A worm wheel tilts the robot's hand through this shaft, with 45 N m in use and 58 at peak, both ways. Build rate is 40 a year.

Zero is the side face of the hand's housing, which has a 20 mm recess 2.5 mm deep and four M5 threads at ±12 and ±24 mm. The fork begins 7 mm out. A 6004 bearing (20 × 42 × 12) fills 7 to 19 mm, and its inner ring is 27 mm over the shoulder. A loose spacer follows, then the wheel's hub: bore 20 mm with a 6 mm keyway, 31.8 mm long, centred at 40 mm. An M8 screw and a 24 mm washer must clamp wheel, spacer and bearing together. The wheel runs in grease; the flange is in the weather.

The torque decides the material. At 58 N m a 20 mm shaft is twisted to 16 × 58,000 / (π × 20³) = 37 MPa before the keyway is counted, and the key presses hard on its seat, so it is turned from C45 and blackened. Blackening alone lets the flange rust in the rain, so its rim, its outer face and the edge of its back are then degreased and painted black, with the shaft, its 26 mm step and the screws' seats masked. The back is painted only where it overhangs the housing's flat, which ends 28 mm above and below the axis and 30 mm behind it. The paint takes about 0.1 of the 1 mm between flange and fork.

The key seat is 28 mm long, 6 wide and 3.5 deep, centred under the wheel. Its straight part is 22 mm, so the pressure on the shaft is 5,800 / (22 × 3.5) = 75 MPa.

The shaft ends at 55.4 mm, half a millimetre inside the wheel's hub. The washer therefore clamps the hub, spacer and inner ring against a 26 mm step, and doesn't bottom on the shaft. The end has an M8 thread 16 mm deep.

At the housing, a short spigot centres a 68 × 6 mm flange. Its four M5 screws, 26.8 mm out, each take 58 / (4 × 0.0268) = 540 N. They are countersunk, as the fork passes 1 mm away.

CAD program (OpenSCAD, mm):

```openscad
// Drive trunnion: blackened all over. The flange's rim, outer face and overhanging back are then painted, and all else is masked.

$fn = 180;

PITCH = 1.25;  // ISO 261 coarse, M8
CLEAR = 5.5;  // ISO 273, M5
SUNK_HEAD = 2.24;  // ISO 10642: head over thread
KEY = [6, 3.5];  // DIN 6885, for a 20 mm shaft: width, depth in the shaft
RUN = 0.05;
EDGE = 0.5;
WORM_HUB_L = 31.8;
WORM_BORE = 20;
FORK_Y = [-88, 43];
FORK_T = 10;
CASE_SEAT = 3;
CASE_T = 40;
PITCH_KEY_L = 28;
TRUNNION_D = 68;
TRUNNION_T = 6;
TRUNNION_SCREWS = [for (x = [-12, 12], y = [-24, 24]) [x, y]];
HAND_Y = [-81, 36];

PITCH_CASE_Y = FORK_Y[1] + FORK_T + CASE_SEAT + CASE_T / 2;
PITCH_WHEEL_Z = PITCH_CASE_Y - HAND_Y[1];

SPIGOT_D = 20 - RUN;
SPIGOT_L = 2;
SHOULDER_D = 26;
SHOULDER_T = 1;
end = PITCH_WHEEL_Z + WORM_HUB_L / 2 - 0.5;
eps = 0.01;


// Half the section of the turned piece. Outer corners get a lead-in.
module stepped() {
    spigot = SPIGOT_D / 2;
    flange = TRUNNION_D / 2;
    shoulder = SHOULDER_D / 2;
    shaft = WORM_BORE / 2;
    polygon([
        [0, -SPIGOT_L],
        [spigot - EDGE, -SPIGOT_L],
        [spigot, -SPIGOT_L + EDGE],
        [spigot, 0],
        [flange - EDGE, 0],
        [flange, EDGE],
        [flange, TRUNNION_T - EDGE],
        [flange - EDGE, TRUNNION_T],
        [shoulder, TRUNNION_T],
        [shoulder, TRUNNION_T + SHOULDER_T],
        [shaft, TRUNNION_T + SHOULDER_T],
        [shaft, end - EDGE],
        [shaft - EDGE, end],
        [0, end]
    ]);
}

// A hole down from the origin.
module drill(d, depth) {
    translate([0, 0, -depth])
        cylinder(d = d, h = depth + eps);
}

// Blind threads, drilled three pitches deeper.
module tap(m, depth) {
    drill(m, depth);
    drill(round((m - PITCH) * 10) / 10, depth + 3 * PITCH);
}

module countersink(m, depth) {
    sink = (SUNK_HEAD - 1) * m / 2;
    drill(CLEAR, depth + eps);
    translate([0, 0, -sink])
        cylinder(r1 = m / 2, r2 = SUNK_HEAD * m / 2 + eps, h = sink + eps);
}

// A DIN 6885 seat on the +x side of a shaft.
module keyseat(d, z, length) {
    w = KEY[0];
    depth = KEY[1];
    translate([d / 2 - depth, 0, z])
        rotate([90, 0, 90])
            linear_extrude(5)
                hull()
                    for (side = [-1, 1])
                        translate([0, side * (length - w) / 2])
                            circle(d = w);
}

module trunnion() {
    difference() {
        rotate_extrude() stepped();
        for (p = TRUNNION_SCREWS)
            translate([p[0], p[1], TRUNNION_T])
                countersink(5, TRUNNION_T);
        keyseat(WORM_BORE, PITCH_WHEEL_Z, PITCH_KEY_L);
        translate([0, 0, end]) tap(8, 16);
    }
}

trunnion();
```
